One of two side plates that form the forearm of an underwater manipulator. Datum: the wrist axis, level with the elbow pin; (back, along) in millimetres.

- Elbow pin, 20 mm, at (−88, 0); cylinder pin, 20 mm, at (−50, 58). Both pins are made to 19.92. Neither may turn in this plate. The cylinder pushes with 7.9 kN, shared by both plates.
- Motor plate: its side lies 31.7 from the centreline. A tongue stands out to 34.5, from 147 to 167 along and ±37 back, with M6 threads at (±20, 160). It passes on the hand's moment, 130 N m a plate.
- Wrist housing starts at 172 along.
- The upper arm leaves 40.3 from the centreline.
- Tie rods, 64 long, M4, at (33.3, 96) and (31, −13).
- A cover lies on the back at +37, with M4 screws 36 from the centreline at 38, 57, 89 and 140 along.
- Sea water; hoses rub past. The forearm's zinc anode sits on the other plate and protects this one through the screws. Ten a year.

Between the 64 mm tie rods and the upper arm there is room for an 8 mm plate. That is enough: half of 7.9 kN on a 20 mm pin, over the 7 mm between the hole's chamfers, bears with 3950 / (20 × 7) = 28 MPa. It is milled from 6061-T6, then tumbled to take the edges off for the hoses, and hard anodised. Threads and countersinks are masked, so that the screws bond the plate to the anode. A coat 0.05 mm thick closes the groove and the pin holes by about 0.05 mm, so they are milled that much wider and measure as drawn after it.

Screws alone should not carry the hand's moment. A groove 2.5 mm deep and 20.06 mm wide takes the motor plate's tongue over its full 74 mm. The 130 N m then presses its flanks with about 57 MPa, and two countersunk M6 screws only clamp.

The plate seats on the tongue alone. It clears the motor plate's side by 0.3 mm and ends 0.3 mm short of the wrist housing, so no second face can hold it off.

The outline is 74 mm wide along the wrist and widens toward the elbow to take in both pins. An M4 set-screw hole runs from the edge to each pin and stops it turning. The cover's M4 threads are in the back edge.

CAD program (FreeCAD, mm):

```python
"""Forearm cheek port. x runs outward from its inner face, which lies 32 from the centreline; y (back) and z (along) start at the brief's datum."""

import math
import FreeCAD as App
import Part
from FreeCAD import Vector

X, Y, Z = Vector(1, 0, 0), Vector(0, 1, 0), Vector(0, 0, 1)
PITCH = {3: 0.5, 4: 0.7, 5: 0.8, 6: 1, 8: 1.25, 10: 1.5, 12: 1.75, 20: 2.5}
CLEAR = {3: 3.4, 4: 4.5, 5: 5.5, 6: 6.6, 8: 9, 10: 11, 12: 13}
SINK = 2.24  # ISO 10642 head over thread diameter
LEAD_IN = 0.5
ELBOW_OFFSET = 88
ELBOW_LEVER = (-50, 58)
FOREARM_T, FOREARM_H, FOREARM_LID_T = 8, 37, 3
MOTOR_PLATE_Z = 147
WRIST_Z = 172
FOREARM_SCREWS = [(20, 160), (-20, 160)]
FOREARM_LID_Z = (38, 57, 89, 140)
FOREARM_TIES, CHEEK_SEAM_Z, SEAM_W, SEAM_DEPTH = [(33.3, 96), (31, -13)], 87, 2, 0.6
TONGUE_W, TONGUE_H = 20, 2.5  # the motor plate's tongues lie in grooves of the cheeks and carry the hand's moment
CHEEK_RELIEF = 0.3  # each cheek seats on its tongue alone, clear of the plate's shoulder and of the wrist housing
PIVOT = 20
CYLINDER_PIN = 20
LOCK = 4
LOCKS = {"elbow": (-Z, 20), "elbow eye": (App.Rotation(X, 44).multVec(Z), 20)}


def shape(corners):
    """A flat face through corners (y, z) or (y, z, radius)."""
    points, edges, ends, mids = [Vector(0, c[0], c[1]) for c in corners], [], [], []
    for k, p in enumerate(points):
        r = corners[k][2] if len(corners[k]) > 2 else 0
        a, b = (points[k - 1] - p).normalize(), (points[(k + 1) % len(points)] - p).normalize()
        half = a.getAngle(b) / 2
        ends.append((p + a * (r / math.tan(half)), p + b * (r / math.tan(half))))
        mids.append(p + (a + b).normalize() * (r / math.sin(half) - r) if r else None)
    for k, (start, end) in enumerate(ends):
        edges.append(Part.LineSegment(ends[k - 1][1], start).toShape())
        if mids[k] is not None:
            edges.append(Part.Arc(start, mids[k], end).toShape())
    return Part.Face(Part.Wire(edges))


def oblong(u0, u1, v0, v1, r=0):
    return shape([(u0, v0, r), (u1, v0, r), (u1, v1, r), (u0, v1, r)])


def holes(part, points, out, d, depth, sink=0):
    """Holes from the face at points, against out."""
    for p in points:
        part = part.cut(Part.makeCylinder(d / 2, depth, Vector(p), -out))
        if sink:
            part = countersink(part, Vector(p), out, d, sink)
    return part


def countersink(part, point, out, d, sink):
    return part.cut(Part.makeCone(sink / 2, d / 2, (sink - d) / 2, point, -out))


def sunk(part, points, out, m, depth):
    return holes(part, points, out, CLEAR[m], depth, SINK * m)


def tapped(part, points, out, m, reach):
    """Blind threads for screws that reach so far in."""
    return holes(part, points, out, m, math.ceil(reach + 3.5 * PITCH[m]))


def reamed(part, points, out, d, depth):
    """Holes for pins and bushes, right through, with a lead-in at each end."""
    part = holes(part, points, out, d, depth, d + 2 * LEAD_IN)
    for p in points:
        part = countersink(part, Vector(p) - out * depth, -out, d, d + 2 * LEAD_IN)
    return part


def lock_hole(part, name, centre):
    out, edge = LOCKS[name]
    return holes(part, [Vector(centre) + out * (edge + 1)], out, LOCK, edge + 1)


def forearm_cheek():
    h, end = FOREARM_H, WRIST_Z - CHEEK_RELIEF
    outline = shape([(h, -20), (h, end), (-h, end), (-h, 98, 30), (-70, 66, 16), (-109, 8, 20), (-109, -20, 20)])
    cheek = outline.extrude(X * FOREARM_T)
    cheek = cheek.cut(oblong(-56, 18, -6, 22, 8).extrude(X * FOREARM_T))
    groove_w = TONGUE_W + 0.06
    cheek = cheek.cut(Part.makeBox(2 * TONGUE_H, 2 * h, groove_w,
                                   Vector(-TONGUE_H, -h, MOTOR_PLATE_Z + TONGUE_W / 2 - groove_w / 2)))
    cheek = cheek.cut(Part.makeBox(2 * SEAM_DEPTH, 4 * h, SEAM_W,
                                   Vector(FOREARM_T - SEAM_DEPTH, -2 * h, CHEEK_SEAM_Z - SEAM_W / 2)))
    cheek = reamed(cheek, [(FOREARM_T, -ELBOW_OFFSET, 0)], X, PIVOT, FOREARM_T)
    cheek = reamed(cheek, [(FOREARM_T, *ELBOW_LEVER)], X, CYLINDER_PIN, FOREARM_T)
    cheek = sunk(cheek, [(FOREARM_T, *p) for p in FOREARM_SCREWS], X, 6, FOREARM_T)
    cheek = holes(cheek, [(FOREARM_T, *p) for p in FOREARM_TIES], X, CLEAR[4], FOREARM_T)
    return tapped(cheek, [(FOREARM_T / 2, h, z) for z in FOREARM_LID_Z], Y, 4, 12 - FOREARM_LID_T)


cheek = forearm_cheek()
cheek = lock_hole(cheek, "elbow", (FOREARM_T / 2, -ELBOW_OFFSET, 0))
cheek = lock_hole(cheek, "elbow eye", (FOREARM_T / 2, *ELBOW_LEVER))

result = cheek.removeSplitter()
Part.show(result)
```
